Design the tyre for the driven wheels of an indoor delivery robot; 400 are needed a year. It sits on an aluminium rim 122 mm in diameter, between two lips 126 mm in diameter and 40 mm apart, and the axle's centre must run 75 mm above the floor. It carries 200 N, about 240 N when the suspension is pressed in at a sill, passes 12 N m of torque at most, and needs a friction of at least 0.5 on carpet and tile.

Grip decides the material: natural rubber, pressed onto no insert and bonded to the rim afterwards. The bond is lightly loaded, as 12 N m at a 61 mm radius is 197 N over some 15,000 mm².

Axle height and rim fix 150 mm outside and 40 mm of width, which leaves 14 mm of rubber at the crown. The tread is crowned by 2 mm with rounded shoulders, so the wheel rolls on its middle and scrubs less when the robot turns on the spot.

Each shoulder has 24 grooves, 3 mm wide, set half a pitch apart from those on the other side. They stop 3 mm short of the middle, so a plain band 6 mm wide always touches the floor.

The grooves run out through the rounded shoulders. A two-part mould that parts at the crown can therefore open straight along the axle, with no slides.

The part in CadQuery (millimetres):

```python
"""Tyre."""

import cadquery as cq

SIDES = (1, -1)  # the two shoulders, toward +z and -z along the axle
TYRE_D = 150
TYRE_W = 40
RIM_D = 122
TREADS = 24

section = (
    cq.Sketch()
    .segment((TYRE_D / 2 - 2, -TYRE_W / 2), (RIM_D / 2, -TYRE_W / 2))
    .segment((RIM_D / 2, TYRE_W / 2))
    .segment((TYRE_D / 2 - 2, TYRE_W / 2))
    .arc((TYRE_D / 2 - 2, TYRE_W / 2), (TYRE_D / 2, 0), (TYRE_D / 2 - 2, -TYRE_W / 2))
    .assemble()
    .vertices(">X")
    .fillet(5)
    .reset()
)

tyre = cq.Workplane("XZ").placeSketch(section).revolve(360, (0, 0, 0), (0, 1, 0))

for side in SIDES:  # staggered grooves in both shoulders
    grooves = (
        cq.Workplane("XY", origin=(0, 0, side * 3))
        .polarArray(TYRE_D / 2, side * 90 / TREADS, 360, TREADS)
        .rect(7, 3)
        .extrude(side * TYRE_W / 2)
    )
    tyre = tyre.cut(grooves)

result = tyre
```
